The backup cell for a robot's position encoders sits on a circuit board behind its connector panel, and a dealer must be able to change it from outside without opening the panel. The piece wanted closes a window of 91 by 54 mm in a 4 mm steel panel and also carries the board, which is 88 by 50 with 3.2 mm holes at ±39 and ±20 from the window's centre, and must stand at least 6 mm off the piece. The panel has M4 threads at ±50.5 and ±20 and leaves 115 by 76 mm free round the same centre; expect oil mist, a few hundred grams at most, and 200 pieces a year.

If the board rides on the cover, four screws bring cell and board out together through the window. The board passes with 1.5 mm at each end and 2 at each side.

A flat 2 mm sheet of DC01 is stiff enough for so little weight, and it is soft enough for clinched standoffs. I laser cut the blank to 112 by 64, which laps the window by 10.5 mm at the ends and 5 along the sides and stays within the free space.

Four 4.5 mm holes match the panel's threads. Four more, of 4.2 mm at ±39 and ±20, take M3 standoffs 10 long, set flush with the outer face. They hold the board 8 mm behind the inner face. These holes are drilled, because the clinch needs a true, clean edge. Zinc plating suits the oily air and leaves the cover conductive against the panel. The joint has no gasket; its tightness against mist is to be tested.

The part in build123d (millimetres):

```python
"""Battery cover."""

import math
from collections import namedtuple
from build123d import *

LEAD_IN = 0.8
PITCH = {3: 0.5, 4: 0.7, 5: 0.8, 6: 1, 8: 1.25, 10: 1.5, 12: 1.75, 14: 2, 16: 2, 20: 2.5}
CLEARANCE = {3: 3.4, 4: 4.5, 5: 5.5, 6: 6.6, 8: 9, 10: 11, 12: 13.5, 14: 15.5, 16: 17.5}
DRILL_POINT = 140
UP = Vector(0, 0, 1)


def grid(place, xs, ys, z=0):
    return [(place * Pos(x, y, z)).position for x in xs for y in ys]


def facing(point, way):
    return Location(Plane(point, z_dir=way))


HERE = Location()
Cover = namedtuple("Cover", "at length width corner screws window")
COVER_THICK = 2


def outline(corners):
    """A face from its corners (x, y), or (x, y, radius) where they are rounded."""
    with BuildSketch(mode=Mode.PRIVATE) as sketch:
        clockwise = sum(a[0] * b[1] - a[1] * b[0] for a, b in zip(corners, corners[1:] + corners[:1])) < 0
        Polygon(*[c[:2] for c in (corners[::-1] if clockwise else corners)], align=None)
        for x, y, radius in (c for c in corners if len(c) == 3):
            fillet(sketch.vertices().sort_by_distance((x, y, 0))[0], radius)
    return sketch.face()


def rounded_box(length, width, corner, place=HERE):
    return outline([(x * length / 2, y * width / 2, corner) for x, y in ((-1, -1), (1, -1), (1, 1), (-1, 1))]).moved(place)


def spun(corners, place=HERE):
    """A solid of revolution from the corners (r, z) or (r, z, radius) of its half section."""
    return Solid.revolve(outline(corners).moved(Rot(90, 0, 0)), 360, Axis.Z).moved(place)


Holes = namedtuple("Holes", "kind mouths out d depth")


def pilot_depth(row):
    """How deep the drill's full diameter goes ahead of a tap or reamer."""
    return row.depth + (3 * PITCH[row.d] if row.kind == "tap" else 1.5)


def pilot_size(row):
    return round(row.d - PITCH[row.d], 2) if row.kind.startswith("tap") else round(row.d - 0.2, 1)


def hole_section(row):
    r, end = row.d / 2, -row.depth
    point = lambda radius, z: [(radius, z), (0, z - radius / math.tan(math.radians(DRILL_POINT / 2)))]
    if row.kind == "seat":
        return [(0, 0), (r + LEAD_IN, 0), (r, -LEAD_IN), (r, end), (0, end)]
    if row.kind in ("tap", "ream"):
        return [(0, 0), (r, 0), (r, end), (pilot_size(row) / 2, end), *point(pilot_size(row) / 2, -pilot_depth(row))]
    return [(0, 0), (r, 0), *(point(r, end) if row.kind == "drill" else [(r, end), (0, end)])]


def cut_holes(table):
    """Feature: all holes of a table."""
    for row in table:
        cutter = spun(hole_section(row))
        with Locations(*[facing(mouth, row.out) for mouth in row.mouths]):
            add(cutter, mode=Mode.SUBTRACT)


def pierced(face, holes=(), windows=()):
    """A flat blank with round holes (diameter, points) and other cut-outs."""
    with BuildSketch(mode=Mode.PRIVATE) as blank:
        add(face)
        for d, points in holes:
            with Locations(*points):
                Circle(d / 2, mode=Mode.SUBTRACT)
        for window in windows:
            add(window, mode=Mode.SUBTRACT)
    return blank.face()


def cover_blank(cover, screw=5):
    return pierced(rounded_box(cover.length, cover.width, cover.corner), [(CLEARANCE[screw], grid(HERE, *cover.screws))])


BOARD_AT = Pos(-88, 0) * Rot(0, 0, 90)
BOARD_SCREWS = ((-39, 39), (-20, 20))
STANDOFF = (4.2, 10)
BATTERY_COVER = Cover(BOARD_AT, 112, 64, 6, ((-50.5, 50.5), (-20, 20)), (91, 54))  # it carries the board, so that the cell is changed from outside
STANDOFF_HOLES = [Holes("through", grid(HERE, *BOARD_SCREWS, COVER_THICK), UP, STANDOFF[0], COVER_THICK)]
blank = cover_blank(BATTERY_COVER, 4)
thickness = COVER_THICK
holes = STANDOFF_HOLES

with BuildPart() as piece:
    extrude(blank, thickness)
    cut_holes(holes)

result = piece.part
```
